- Encloses mains wiring behind the steel front frame of a refrigerated counter.
- Datum: x from the counter's left end, z from the floor, depth from the frame's rear face. All in mm.
- Controls on the frame lie within x 1,290–1,417 and z 638–742, and reach 28 deep with their tabs.
- Wires of another switch come through a 40 square window at x 1,255, z 694. An earth stud sits at x 1,250, z 745.
- Screws of 4.2 pass through the frame from the front at x 1,218 and 1,442, z 700.
- To be held inside: a terminal strip, 88 × 22 and 15 high, on two 4.2 screws 76 apart; an M4 earth stud.
- To pass through: a cord in an M16 gland; a wire bundle in a 22 mm snap bushing.
- 115 V; dry, warm bay. Low cost matters.
- 1,500 a year.

The frame itself can be the lid, so this is an open tray that screws against it, and no live tab is left bare in the bay.

It covers x 1,230 to 1,430 and z 630 to 770, which takes in the controls, the window and the earth stud. Depth follows from what meets inside: 28 mm of controls from the front, 15 mm of terminal strip from the rear and 1.2 mm of sheet. At 60 mm deep, about 16 mm stay free between them for wires to bend.

The strip sits in the upper half of the rear wall. Gland, earth stud and bushing line up below it, 60 mm apart, so cord and bundle leave straight backward. Two ears, 22 mm wide, stand outside the box and take the frame's screws in 3.2 mm holes.

Galvanised sheet, 1.2 mm, laser cut and folded, is enough in a dry bay and cheaper than stainless.

The model, in CadQuery:

```python
"""Control box.

x runs from the box's left end (1,230 from the counter's left end), y up from its underside (630 from the floor),
and z forward from the outside of its rear wall; the frame's rear face is at z = 60.
"""

import cadquery as cq

T = 1.2
BOX_L = 200
BOX_H = 140
BOX_D = 60
BUSHING_D = 22
BOX_SCREWS = [(x, BOX_H / 2) for x in (-12, BOX_L + 12)]
STRIP = (100, 100)
STRIP_SCREWS = [(STRIP[0] + x, STRIP[1]) for x in (-38, 38)]
GLAND, HARNESS, EARTH = (160, 40), (40, 40), (100, 40)
PILOT = 3.2


def block(x0, x1, y0, y1, z0, z1):
    return cq.Workplane("XY", origin=(x0, y0, z0)).box(x1 - x0, y1 - y0, z1 - z0, centered=False)


def fold(outside, inside, bends):
    """Folded sheet: the outside block less the inside one, both rounded at the bends."""
    return outside.edges(bends).fillet(2 * T).cut(inside.edges(bends).fillet(T))


def tray(l, w, sides, ends):
    """A sheet with four walls folded up; closed side walls reach into the corners."""
    body = fold(
        block(0, l, 2 * T, w - 2 * T, 0, sides),
        block(T, l - T, 2 * T, w - 2 * T, T, sides),
        "|Y and <Z",
    ).union(
        fold(
            block(2 * T, l - 2 * T, 0, w, 0, ends),
            block(2 * T, l - 2 * T, T, w - T, T, ends),
            "|X and <Z",
        )
    )
    for x in (0, l - T):
        body = body.union(block(x, x + T, T + 0.2, w - T - 0.2, 2 * T, sides))
    return body


ear = fold(
    block(-22, T, 50, BOX_H - 50, 20, BOX_D),
    block(-22, 0, 50, BOX_H - 50, 20, BOX_D - T),
    "|Y and >Z and >X",
)

result = (
    tray(BOX_L, BOX_H, BOX_D - 2 * T, BOX_D)
    .union(ear)
    .union(ear.mirror("YZ", (BOX_L / 2, 0, 0)))
    .copyWorkplane(cq.Workplane("XY", origin=(0, 0, BOX_D + T)))
    .pushPoints(BOX_SCREWS + STRIP_SCREWS)
    .hole(PILOT)
    .pushPoints([GLAND])
    .hole(16.2)
    .pushPoints([HARNESS])
    .hole(BUSHING_D)
    .pushPoints([EARTH])
    .hole(4)
)
```
